A wire feeder rides above a robot's elbow on a sloping steel strip that is held only at its front, and this piece props the strip from the elbow housing's side wall. Take the front M6 screw, where it comes through the strip's underside, as origin. The rear M6 screw is 149 mm behind it. Two M8 screws come through that wall, one 35 mm behind the origin and 36 mm below it, the other 59 mm behind and 58 mm below, all measured along the strip and square to it. Each comes out of a faced boss, 20 mm across, that stands 2 mm proud of the wall; both M6 screws lie 11 mm from the plane of these faces. Feeder, tray and lead weigh about 8 kg, and with shocks up to 200 N may bear down at the rear screw. Weld spatter falls on it; we need 1,000 a year.

The prop has to join two faces at right angles, the strip above and the wall beside it, and to reach 149 mm along the strip. One A356 sand casting does that without joints; only the lap face and the top are milled.

It is a web 7 mm thick on the wall's side, with a rim that makes it 24 mm deep. It is deepest, 70 mm, where the two M8 screws hold it, and runs out to the rear in a shallow tail.

The tail is loaded most where it meets the deep part, 65 mm from the rear screw: 200 N × 65 mm / 1,700 mm³ is about 8 MPa.

The M6 threads stand in solid metal at the two ends of the pocket, since the 5 mm top rim couldn't hold them. Bosses give the M8 threads their 16 mm of depth. The pocket opens away from the wall and is drafted, so it needs no core.

CAD program (CadQuery, mm):

```python
"""Feeder support.

X runs forward along the strip's underside, Y up from it and Z toward the wall. The front M6 screw is at (-57, 0, 25).
"""

import math
import cadquery as cq

DRAFT = 1.5  # degrees, on the outline; the pocket has 2
STOCK = 3  # on the top face; the lap face has 2
PITCH = {3: 0.5, 4: 0.7, 5: 0.8, 6: 1, 8: 1.25, 10: 1.5, 12: 1.75, 16: 2}
DRILL_POINT = 140
SUPPORT_OUTLINE = [(-246, 3, 4), (-246, -10, 6), (-205, -19, 60), (-141, -22, 14), (-126, -70, 10), (-100, -70, 24), (-46, -20, 10), (-46, 3, 4)]
SUPPORT_POCKET = [(-196, -5, 3), (-196, -13, 3), (-136, -16, 19), (-121, -64, 4), (-103, -64, 18), (-67, -31, 4), (-67, -5, 4)]
SUPPORT_NEAR = 12
SUPPORT_Z = 36
SUPPORT_WEB = 7
SUPPORT_HOLES, SUPPORT_BOLTS = [(-116, -58), (-92, -36)], [(x, 25) for x in (57, 206)]


def arcs(corners):
    """Centre and radius of the arc that rounds each corner (x, y, radius); a hollow corner gets a negative radius."""
    points, out = [cq.Vector(x, y, 0) for x, y, _ in corners], []
    for k, (_, _, r) in enumerate(corners):
        a, b = (points[k - 1] - points[k]).normalized(), (points[(k + 1) % len(points)] - points[k]).normalized()
        centre = points[k] + (a + b) * (r / abs(a.cross(b).z))
        out.append((centre.x, centre.y, math.copysign(r, b.cross(a).z)))
    return out


def wrap(circles, inset=0, z=0):
    """The outline that runs anticlockwise along these arcs and their common tangents."""
    circles = [(x, y, r - inset) for x, y, r in circles]
    pairs = list(zip(circles, circles[1:] + circles[:1]))
    normals = [math.atan2(b[1] - a[1], b[0] - a[0]) - math.acos((a[2] - b[2]) / math.dist(a[:2], b[:2])) for a, b in pairs]

    def on(circle, angle):
        return cq.Vector(circle[0] + circle[2] * math.cos(angle), circle[1] + circle[2] * math.sin(angle), z)

    edges = []
    for k, (a, b) in enumerate(pairs):
        swing = (normals[k] - normals[k - 1]) % math.copysign(math.tau, a[2])
        edges.append(cq.Edge.makeThreePointArc(*(on(a, normals[k - 1] + swing * f) for f in (0, 0.5, 1))))
        edges.append(cq.Edge.makeLine(on(a, normals[k]), on(b, normals[k])))
    return cq.Wire.assembleEdges(edges)


def drafted(corners, z0, z1, draft=DRAFT):
    """A cast block with its nominal outline at the upper level, drafted toward the lower one."""
    circles = arcs(corners)
    inset = (z1 - z0) * math.tan(math.radians(draft))
    return cq.Workplane(obj=cq.Solid.makeLoft([wrap(circles, inset, z0), wrap(circles, 0, z1)], True))


def tapped(d, depth):
    """The room of a tapped hole that goes down from the origin."""
    # Diameter and full depth of the drilled hole
    pilot, full = d - PITCH[d], depth + 2 * PITCH[d]
    r, over = d / 2, 2
    tip = pilot / 2 / math.tan(math.radians(DRILL_POINT / 2))
    return (
        cq.Workplane("XZ")
        .polyline([(0, -full - tip), (pilot / 2, -full), (pilot / 2, -depth), (r, -depth), (r, over), (0, over)])
        .close()
        .revolve(360, (0, 0), (0, 1))
    )


back, floor = SUPPORT_Z + 2, SUPPORT_Z - SUPPORT_WEB

# Pocket, with the screw bosses left standing in it
pocket = drafted(SUPPORT_POCKET, 0, floor, draft=-2).faces(">Z").edges().fillet(2)
boss = (
    cq.Workplane("XZ")
    .polyline([(0, SUPPORT_NEAR + 3), (9, SUPPORT_NEAR + 3), (10, back), (0, back)])
    .close()
    .revolve(360, (0, 0), (0, 1))
    .faces("<Z")
    .edges()
    .fillet(3)
)
for x, y in SUPPORT_HOLES:
    pocket = pocket.cut(boss.translate((x, y, 0)))

# Casting
support = drafted(SUPPORT_OUTLINE, SUPPORT_NEAR, back).faces("<Z").edges().fillet(2).cut(pocket)

# Lap face and top face
support = support.cut(cq.Workplane("XY").box(260, 130, 3, centered=(True, True, False)).translate((-150, -34, SUPPORT_Z)))
support = support.cut(cq.Workplane("XY").box(260, STOCK + 1, 52, centered=(True, False, True)).translate((-150, 0, 25)))

# Housing screws
for x, y in SUPPORT_HOLES:
    support = support.cut(tapped(8, 16).translate((x, y, SUPPORT_Z)))

# Bracket screws
for x, z in SUPPORT_BOLTS:
    support = support.cut(tapped(6, 12).rotate((0, 0, 0), (1, 0, 0), -90).translate((-x, 0, z)))

result = support
```
